- Thumb button for a motorcycle's horn, indicator or dip switch. Three per unit, 1,200 a year, all the same.
- Datum: top of the switch's flange, at the bottom of a 9.6 mm round hole in the housing. The hole's mouth is 4 mm above the datum for two of the buttons and 6 mm for the third.
- The switch's plunger has an M3 stud, 3.5 mm long, above a 4 mm shoulder. The shoulder is 1.5 mm above the datum at rest. The plunger can't turn.
- Travel: 1.5 mm, ended by the button on the flange. It must still stand out of its hole when pressed.
- Pushed by a gloved thumb, in rain and road salt; mirror-bright.

Since the plunger is keyed, the button can simply screw onto it, with a little low-strength thread locker on the stud so that the motorcycle's vibration doesn't undo it. It is turned from brass C360, which cuts a clean small thread, then polished and chromed to match bright metal round it.

The length follows from the deepest hole. At 7 mm, the button fully pressed onto the flange still stands 1 mm out of the 6 mm hole, and 3 mm out of the others. One length therefore serves all three places.

A diameter of 9 mm leaves 0.3 mm all round in the hole, so it doesn't rub. The face has a 0.8 mm edge radius for the thumb and a shallow dish, 6.5 mm across and 0.2 mm deep. From the back an M3 thread runs 4.3 mm deep, so the 3.5 mm stud goes fully in and the button seats on the plunger's shoulder.

The part in OpenSCAD (millimetres):

```openscad
// Button. Its origin is on its thumb face, 8.5 mm above the brief's datum at rest; Z runs down toward the switch.

$fn = 96;

CAP_D = 9;
CAP_L = 7;
CAP_R = 0.8;
DISH_D = 6.5;
DISH_DEPTH = 0.2;
STUD_D = 3;
CAP_TAP = 4.3;
CAP_DRILL = [2.5, 5.2];

d = CAP_DRILL[0];
depth = CAP_DRILL[1];
point = 140;
tip = d / 2 / tan(point / 2);

eps = 0.01;

module drill() {
    rotate_extrude()
        polygon([
            [0, CAP_L + eps],
            [d / 2, CAP_L + eps],
            [d / 2, CAP_L - depth],
            [0, CAP_L - depth - tip]
        ]);
}

module blank() {
    steps = $fn / 4;
    rotate_extrude()
        polygon([
            [0, 0],
            for (i = [0 : steps])
                let (a = -90 + 90 * i / steps)
                [CAP_D / 2 - CAP_R + CAP_R * cos(a), CAP_R + CAP_R * sin(a)],
            [CAP_D / 2, CAP_L],
            [0, CAP_L]
        ]);
}

module cap() {
    difference() {
        blank();
        translate([0, 0, -eps])
            cylinder(d = DISH_D, h = DISH_DEPTH + eps);
        translate([0, 0, CAP_L - CAP_TAP])
            cylinder(d = STUD_D, h = CAP_TAP + eps);
        drill();
    }
}

cap();
```
